This cover closes a robot vacuum's left wheel well. Datum: the swing arm's pivot axis at the robot's mid-plane; x forward, y outward, z up, in mm.

1. Well walls, 1.6 thick, end at z 0. Inside: x −83 to 17.5, y 87.5 to 125.7. Bosses for 2.9 screws: (24.9, 95), (−29.2, 132.8), (−36.2, 80).
2. The walls half-bed the pivots, 28 across inboard and 8 outboard. Close both.
3. Arm raised: 63 wheel centred at x −50, z −10.2, y 89.5 to 106.5. Gear case beyond, up to z 16.2.
4. The arm's horn, y 112.5 to 115.5, passes upward. Stop it at x −9.1 and 12.5, near z 18, with 20 N. Its side pin reaches y 121.1.
5. Hold a spring's 3.6 hook at (−68.2, 114, 22.1), 5 N.
6. Seat a microswitch at z 18.7: two 2 mm holes, y 124.1 ± 3.25, x −9.
7. Guide two 1 mm leads past (16.4, 104).
8. Deck: z 26.6.
9. 60,000 yearly.

Headroom decides the shape. The flat roof has its underside at z 17.1, 0.9 mm over the gear case. Only the strip over the wheel rises higher, as a dome 1.3 mm clear of the tyre. Its top stays 2.3 mm below the deck.

One ABS moulding with 1.6 mm walls does every job. Its lower edge forms the upper halves of both bearings, 28.3 and 8.3 mm across, so three screws close the pivots and the well together.

The horn passes through a slot with 0.6 mm on each side, and the slot's ends are the stops. With the arm hanging, the horn lies flat on the rear end, and 20 N on a 3 x 1.6 mm edge is about 4 MPa. With the arm raised, it leans 27.5° and meets only the upper edge of the front end, where 20 N dents the ABS: at 40 MPa the flat is 0.17 mm wide. Before the tool is cut, that end must slope to match, from x 12.5 at the top to 11.7 at the underside, so that its whole face bears; the model still has it vertical. A wider part of the slot lets the side pin through.

A 3.6 mm post takes the spring, at under 4 MPa in bending. Two 2.04 mm pegs grip the switch, and a small fork guides its leads. Its neck is 0.85 mm wide, so the 1 mm leads have to be pressed through it and stay in the 1.2 mm slot below; a neck of 1.3 mm would be 0.3 mm wider than a lead and let it lift out.

The model, in CadQuery:

```python
"""Left wheel housing, drawn in the robot's axes: the brief's datum lies at x 28.19, z 66.93 here (PIVOT_X, PIVOT_Z); y is the same."""

import math
import cadquery as cq

THIN = 1.6
DRAFT = 0.6
LEAD_IN = 0.3
LARGE_CLEAR = 3.2
DECK = 93.5
LIFT_COMB = (44.6, 104)
SWITCH_PITCH = 6.5
SWITCH_HINGE = (-5.4, 5.3)
SWITCH_TOUCH = 4.5
LIFT_PRESSED = 0.5  # a dropped wheel presses its switch's lever on past the trip, to this angle
TYRE_R = 31.5
AXLE_X, ARM_Y, HANG, SWING = -8.5, 107, 44, 32.5
PINION = (0.5, 10, 0.4)  # module, teeth, shift
WHEEL_STAGES = [(PINION, (0.5, 54, -0.4)), ((0.5, 18, 0), (0.5, 50, 0)), ((0.6, 12, 0.3), (0.6, 48, -0.3))]
WHEEL_CENTRES = [small[0] * (small[1] + large[1]) / 2 for small, large in WHEEL_STAGES]
ARM = sum(WHEEL_CENTRES)
PIVOT_X, PIVOT_Z = AXLE_X + ARM * math.cos(math.radians(HANG)), TYRE_R + ARM * math.sin(math.radians(HANG))
CASE_SEAM = 8.5
JOURNAL_D, STUB_D = 28, 8  # the arm's pivots
HORN_R, HORN_EYE, HORN_PEG, HORN_T, HORN_BACK, HORN_FRONT = 23, 106, 95, 3, 2.8, 2.5  # angles from the robot's x
WELL_X0, WELL_X1, WELL_Y0, WELL_Y1, HOOD_ROOF = -54.8, 45.7, 87.5, 125.7, 84
HOOD_SCREWS = [(53.1, 95), (-1, 132.8), (-8, 80)]
HOOD_TOP = HOOD_ROOF + THIN
SPRING_Y = ARM_Y + CASE_SEAM - HORN_T / 2
SPRING_POST_X = -40
SPRING_POST_D = 3.6


def tan(degrees):
    return math.tan(math.radians(degrees))


def polar(r, degrees, at=(0, 0)):
    return at[0] + r * math.cos(math.radians(degrees)), at[1] + r * math.sin(math.radians(degrees))


def block(x0, x1, y0, y1, z0, z1, draft=DRAFT, radius=0):
    """A block that stands on z0 and narrows by the draft on the way up to z1."""
    plan = cq.Sketch().rect(x1 - x0, y1 - y0)
    if radius:
        plan = plan.vertices().fillet(radius).reset()
    base = cq.Workplane("XY", origin=((x0 + x1) / 2, (y0 + y1) / 2, z0)).placeSketch(plan)
    return base.extrude(z1 - z0, taper=draft) if draft else base.extrude(z1 - z0)


def slot(a, b, width, z0, z1):
    """A plate with round ends about a and b."""
    angle = math.degrees(math.atan2(b[1] - a[1], b[0] - a[0]))
    return (
        cq.Workplane("XY", origin=((a[0] + b[0]) / 2, (a[1] + b[1]) / 2, z0))
        .slot2D(math.dist(a, b) + width, width, angle)
        .extrude(z1 - z0)
    )


def peg(at, d, root, tip):
    """A peg with a chamfered tip."""
    return (
        cq.Workplane("XZ", origin=(*at, 0))
        .polyline([(0, root), (d / 2, root), (d / 2, tip - 1.5 * LEAD_IN), (d / 2 - LEAD_IN, tip), (0, tip)])
        .close()
        .revolve(360, (0, 0), (0, 1))
    )


def comb(at, angle, foot, bottom, top):
    """A post with a fork, into which leads that run at that angle are pressed"""
    side = [(0.55, bottom), (0.6, top - 1.8), (0.425, top - 1.3), (1.3, top + 0.1)]  # half widths; the neck keeps 1 mm leads in
    spread = (top - foot) * tan(DRAFT)
    gap = (
        cq.Workplane("YZ", origin=(-2, 0, 0))
        .polyline([*side, *[(-y, z) for y, z in reversed(side)]])
        .close()
        .extrude(4)
    )
    return (
        block(-0.7 - spread, 0.7 + spread, -2.1 - spread, 2.1 + spread, foot, top)
        .cut(gap)
        .rotate((0, 0, 0), (0, 0, 1), angle)
        .translate((*at, 0))
    )


def lever_height(angle, touch=SWITCH_TOUCH):
    """How far a microswitch's lever stands from its mounting holes where it is pushed."""
    return SWITCH_HINGE[1] + (touch - SWITCH_HINGE[0]) * tan(angle) + 0.15


def to_well(point):
    """The nearest place in the left wheel well's wall."""
    return min(max(point[0], WELL_X0 - 1), WELL_X1 + 1), min(max(point[1], WELL_Y0 - 1), WELL_Y1 + 1)


def saddle(y0, y1, d):
    """A bearing of the left arm, half in the chassis and half in the wheel housing."""
    return cq.Workplane("XZ", origin=(PIVOT_X, y0, PIVOT_Z)).circle(d / 2).extrude(y0 - y1)


HORN_FRONT_X = PIVOT_X + (HOOD_TOP - PIVOT_Z) / tan(HORN_PEG - SWING) + HORN_FRONT / math.sin(math.radians(HORN_PEG - SWING))
SPRING_X, SPRING_Z = polar(HORN_R, HORN_EYE, (PIVOT_X, PIVOT_Z))
LIFT_SWITCH = (polar(HORN_R, HORN_PEG, (PIVOT_X, PIVOT_Z))[0] - 1.5 - lever_height(LIFT_PRESSED), 124.1)
RAISED_AXLE = polar(-ARM, HANG - SWING, (PIVOT_X, PIVOT_Z))


def hood(grow):
    """The hood's outside, or with no growth the room inside it."""
    roof = HOOD_ROOF + grow
    body = (
        cq.Workplane("XZ", origin=(0, 80, 0))
        .polyline([(-60, 60), (50, 60), (50, roof), (-43.3 - 0.45 * grow, roof), (-60, 65.2 + 1.5 * grow)])
        .close()
        .extrude(-55)
    )
    # the bulge over the raised wheel
    x, z = RAISED_AXLE
    r = TYRE_R + 1.3 + grow
    half = math.sqrt(r**2 - (80 - z) ** 2)
    bulge = (
        cq.Workplane("XZ", origin=(0, 80, 0))
        .moveTo(x - half, 80)
        .threePointArc((x, z + r), (x + half, 80))
        .close()
        .extrude(-55)
        .intersect(block(-70, 30, 70, ARM_Y + 1 + grow, PIVOT_Z, 95))
    )
    well = block(
        WELL_X0 - grow, WELL_X1 + grow, WELL_Y0 - grow, WELL_Y1 + grow,
        PIVOT_Z - (0 if grow else 1), 95, radius=1 + grow,
    )
    return body.union(bulge).intersect(well)


def make_left_wheel_housing():
    """Caps the arm's pivots and the wheel; the ends of its slot stop the arm's horn"""
    switch_x, switch_y = LIFT_SWITCH
    housing = hood(THIN)
    for p in HOOD_SCREWS:
        housing = housing.union(slot(p, to_well(p), 7, PIVOT_Z, PIVOT_Z + 2.5))
    housing = housing.union(
        block(switch_x - 1.6, switch_x + 1.6, WELL_Y1 + 0.5, switch_y + 5.2, PIVOT_Z, HOOD_TOP)
    )
    housing = housing.union(comb(LIFT_COMB, 90, HOOD_TOP - 1, HOOD_TOP + 1.1, HOOD_TOP + 5.4))
    for k in (-1, 1):
        housing = housing.union(peg((switch_x, switch_y + k * SWITCH_PITCH / 2), 2.04, HOOD_TOP - 1, HOOD_TOP + 5))

    post_root, post_tip = HOOD_TOP - 1, DECK - 0.6
    post_h = post_tip - post_root
    spring_post = cq.Solid.makeCone(
        SPRING_POST_D / 2, SPRING_POST_D / 2 - post_h * tan(DRAFT), post_h,
        cq.Vector(SPRING_POST_X, SPRING_Y, post_root), cq.Vector(0, 0, 1),
    )
    housing = housing.union(cq.Workplane(obj=spring_post))

    housing = (
        housing.cut(hood(0))
        .cut(saddle(WELL_Y0 - 4, WELL_Y0 + 2, JOURNAL_D + 0.3))
        .cut(saddle(WELL_Y1 - 2, WELL_Y1 + 4, STUB_D + 0.3))
        .cut(cq.Workplane("XY", origin=(0, 0, 60)).pushPoints(HOOD_SCREWS).circle(LARGE_CLEAR / 2).extrude(20))
    )
    horn_y = ARM_Y + CASE_SEAM
    horn_slot = block(
        SPRING_X - HORN_BACK, HORN_FRONT_X, horn_y - HORN_T - 0.6, horn_y + 0.6, HOOD_ROOF - 1, HOOD_TOP + 1, draft=0
    ).union(block(switch_x + 5.4, HORN_FRONT_X, horn_y, horn_y + 6.3, HOOD_ROOF - 1, HOOD_TOP + 1, draft=0))
    return housing.cut(horn_slot)


result = make_left_wheel_housing()
```
